This shaft carries a servo motor's rotor at 8000 rpm and delivers up to 0.77 N m, with a belt pulling 150 N sideways at −9.85 mm. Positions count from the machine's mounting face, positive into the motor.

- Hub: 9 k6 from −19.7 mm, with a 3 × 3 × 14 mm key and an M3 thread in the end; it must clear a spigot that ends at −2.5 mm.
- Rubbing seal for 12 mm: −2 to 5 mm.
- Front bearing, bore 12 mm: 7 to 15 mm, held both ways.
- Rotor pack, bore 12 mm: 25.7 to 53.7 mm, pressed on from the rear.
- Rear bearing, bore 8 mm: 72.8 to 79.8 mm.
- Encoder hub, bore 6 mm: 85 to 106 mm, sliding until locked.

8,000 shafts a year.

A rubbing seal needs a hard track and the bearings need ground seats, so the shaft is turned from 42CrMo4, hardened under the seal and ground between centres.

Diameters step down to the rear, 15, 12.05, 11, 8, 7.8 and 6 mm, so each piece slides over the others' seats. The 15 mm collar stops the front bearing on one side and the rotor pack on the other; a circlip groove at 5.9 mm locks the bearing. The pack's seat is 0.05 mm oversize for the press fit.

Bending stress peaks in the 11.6 mm relief at the front bearing's shoulder, at 2990 N mm / 153 mm³ = 20 MPa, so size follows from the bores and not from strength. The hub's shoulder is at −3 mm, 0.5 mm clear of the spigot. The keyway, 1.85 mm deep, is open at the tip. Reliefs 1.1 mm wide let the grinding wheel run out at the bearing shoulders.

The part in CadQuery (millimetres):

```python
"""Shaft."""

import math
import cadquery as cq

LEAD_IN = 0.4
M3 = (3, 0.5)
DRILL_POINT = 140
FRONT_BEARING, FRONT_BEARING_X = (12, 28, 8, 17.1), 7  # 6001
REAR_BEARING, REAR_BEARING_X = (8, 22, 7, 12.5), 72.8  # 608
SHAFT_CLIP_GROOVE = 11.5
FRONT_BEARING_END_X = FRONT_BEARING_X + FRONT_BEARING[2]
WAVE_X = REAR_BEARING_X + REAR_BEARING[2]
SHAFT_D, TIP_X, TIP_CHAMFER, SHOULDER_X, SHOULDER_R, NECK_END_X, TAIL_X = 9, -19.7, 0.5, -3, 0.4, 83, 106
KEY_W, KEYWAY_W, KEYWAY_DEPTH, KEY_LENGTH = 3, 2.98, 1.85, 14
KEYWAY_LENGTH = TIP_CHAMFER + KEY_LENGTH
TIP_CENTRE, TIP_THREAD = 4, 9  # 60 degree centre, 4 mm wide to stay clear of the keyway, and the depth of its M3 thread, to draw a hub on and hold it
COLLAR_D, CORE_BORE, WAIST_D, NECK_D, TAIL_D = 15, 12, 11, 7.8, 6
BEARING_GRIP, CORE_GRIP, TAIL_PLAY = 0.005, 0.05, 0.02
RELIEF_W, RELIEF_DEPTH, CENTRE_HOLE = 1.1, 0.2, 2.5
STACK_X = 27.2
CORE_SHEET, CORE_SHEETS = 0.5, 50
CORE_LENGTH = CORE_SHEET * CORE_SHEETS
BALANCE_T = 1.5
COLLAR_X, SEAT_END_X = STACK_X - BALANCE_T, STACK_X + CORE_LENGTH + BALANCE_T


def tan(degrees):
    return math.tan(math.radians(degrees))


def turned(rows):
    """A round feature, from rows of (radius, z)."""
    return cq.Workplane("XZ").polyline(rows).close().revolve(360, (0, 0), (0, 1))


def tap_drill_depth(thread, depth):
    """How deep the drill's full diameter goes under a blind thread."""
    return depth + 1.6 * thread[1]


def tapped_hole(thread, depth):
    """A blind tapped hole from z = 0 down, with the drill's run-on and point."""
    major, minor, drilled = thread[0] / 2, (thread[0] - thread[1]) / 2, tap_drill_depth(thread, depth)
    return turned([(0, 0), (major, 0), (major, -depth), (minor, -depth), (minor, -drilled),
                   (0, -drilled - minor / tan(DRILL_POINT / 2))])


def shaft_rows():
    """The shaft's outline from tip to tail, as (radius, z), with z = 0 at the mounting face."""
    end, front, rear = SHAFT_D / 2, (FRONT_BEARING[0] + BEARING_GRIP) / 2, (REAR_BEARING[0] + BEARING_GRIP) / 2
    collar, core, waist, neck, tail = COLLAR_D / 2, (CORE_BORE + CORE_GRIP) / 2, WAIST_D / 2, NECK_D / 2, (TAIL_D - TAIL_PLAY) / 2
    return [(end - TIP_CHAMFER, TIP_X), (end, TIP_X + TIP_CHAMFER), (end, SHOULDER_X),
            (front - 0.6, SHOULDER_X), (front, SHOULDER_X + 1.5),
            (front, FRONT_BEARING_END_X), (collar - 0.3, FRONT_BEARING_END_X), (collar, FRONT_BEARING_END_X + 0.3),
            (collar, COLLAR_X - 0.3), (collar - 0.3, COLLAR_X), (core, COLLAR_X), (core, SEAT_END_X + 0.3), (waist, SEAT_END_X + 2),
            (waist, REAR_BEARING_X - 0.3), (waist - 0.3, REAR_BEARING_X), (rear, REAR_BEARING_X), (rear, WAVE_X + 0.2),
            (neck, WAVE_X + 1), (neck, NECK_END_X), (tail, NECK_END_X), (tail, TAIL_X - LEAD_IN), (tail - LEAD_IN, TAIL_X)]


SHAFT_GROOVES = [(SHAFT_CLIP_GROOVE, FRONT_BEARING_X - RELIEF_W), (FRONT_BEARING[0] - 2 * RELIEF_DEPTH, FRONT_BEARING_END_X - RELIEF_W),
                 (REAR_BEARING[0] - 2 * RELIEF_DEPTH, REAR_BEARING_X), (TAIL_D - 2 * RELIEF_DEPTH, NECK_END_X)]

shaft = turned([(0, TIP_X + TIP_CENTRE / 2 / tan(30)), (TIP_CENTRE / 2, TIP_X), *shaft_rows(),
                (CENTRE_HOLE / 2, TAIL_X), (0, TAIL_X - CENTRE_HOLE / 2 / tan(30))])

# the corner where the shaft's end meets the shoulder
reach = SHAFT_D / 2 + 0.1
shaft = shaft.edges(
    cq.selectors.BoxSelector((-reach, -reach, SHOULDER_X - 0.1), (reach, reach, SHOULDER_X + 0.1), boundingbox=True)
).fillet(SHOULDER_R)

shaft = shaft.cut(tapped_hole(M3, TIP_THREAD).rotate((0, 0, 0), (1, 0, 0), 180).translate((0, 0, TIP_X)))

for floor, x in SHAFT_GROOVES:
    shaft = shaft.cut(cq.Workplane("XY", origin=(0, 0, x)).circle(COLLAR_D).circle(floor / 2).extrude(RELIEF_W))

keyway = (  # open at the tip
    cq.Workplane("YZ", origin=(SHAFT_D / 2 - KEYWAY_DEPTH, 0, TIP_X))
    .slot2D(2 * KEYWAY_LENGTH, KEYWAY_W, 90)
    .extrude(KEY_W)
)
shaft = shaft.cut(keyway)

result = shaft
```
